A helicopter blade is held by one pin, and its root is thinner than the fork it sits in. Two equal pieces, one on each face, must fill the space and line the hole.

Sizes from the root's middle plane: the root's faces are at 8.5 mm and the fork's cheeks at 14.5 mm, on both sides. The hole in the root is 14 mm, with a 0.5 mm chamfer at each mouth, the pin's shank 9.96 mm. The cheeks are 38 mm wide. The root should enter the fork with about 0.06 mm of play in all, and the pin's nut then draws the cheeks against it. The blade swings on the pin when it is folded.

The blade pulls with 8 kN in flight, half on each piece. The root is 7075 aluminium. Each aircraft takes four, so 120 a year.

Each piece is a spigot with a flange, turned from 7075-T6 and reamed. The root is of the same alloy, so the press fit stays the same in heat and cold.

The spigot is 14.02 mm across for a light press, and 8 mm long. Two of them leave 1 mm free in the middle of the root, so both flanges can seat. The chamfers on spigot and hole leave 7 mm of its length to bear, so half the pull, 4 kN, presses on 14 × 7 mm with 41 MPa.

The flange is 5.97 mm thick, which leaves the 0.06 mm of play between the cheeks. It fills the gap right up to them, so the pin is sheared there and hardly bent. At 26 mm across it spreads the nut's clamp force and gives the friction that holds the blade in line.

The 10 mm bore runs through spigot and flange, about 14 mm long, and the pin bears on it with 29 MPa.

The part in build123d (millimetres):

```python
"""Blade bush. z = 0 is the root's face, 8.5 mm from its middle plane; the flange rises from it toward the cheek, and the spigot points down into the root."""

from build123d import *

LEAD_IN = 0.5  # chamfer on the spigot's end and the flange's outer edge
PRESS = 0.02
FORK_GAP = 29
BLADE_ROOT_T = 17
BUSH_D = 14
BUSH_FLANGE = 26
BLADE_PIN_D = 10
BLADE_PLAY = 0.06  # of the bushed root in its fork, until the pin's nut draws the cheeks onto it


def outline(corners, radius=0, plane=Plane.XY):
    """A sketch through corners; a third number is that corner's own radius."""
    with BuildSketch() as sketch:
        Polygon(*(c[:2] for c in corners), align=None)
        for c in corners:
            if r := c[2] if len(c) > 2 else radius:
                fillet(sketch.vertices().sort_by_distance((*c[:2], 0))[0], r)
    face = sketch.sketch.face()
    return plane * (face if face.normal_at().Z > 0 else -face)


def turn(outer, inner=()):
    """Revolves about z: outer and inner are (diameter, z) with z rising."""
    inner = list(inner) or [(0, outer[0][1]), (0, outer[-1][1])]
    revolve(outline([(d / 2, z) for d, z in [*outer, *inner[::-1]]], plane=Plane.XZ), Axis.Z)


BUSH_H = (FORK_GAP - BLADE_PLAY - BLADE_ROOT_T) / 2
BUSH_PROFILE = [(BUSH_D - 1, -8), (BUSH_D + PRESS, LEAD_IN - 8), (BUSH_D + PRESS, 0), (BUSH_FLANGE, 0), (BUSH_FLANGE, BUSH_H - LEAD_IN), (BUSH_FLANGE - 1, BUSH_H)]

with BuildPart() as bush:
    turn(BUSH_PROFILE, [(BLADE_PIN_D, BUSH_PROFILE[0][1]), (BLADE_PIN_D, BUSH_PROFILE[-1][1])])

result = bush.part
```
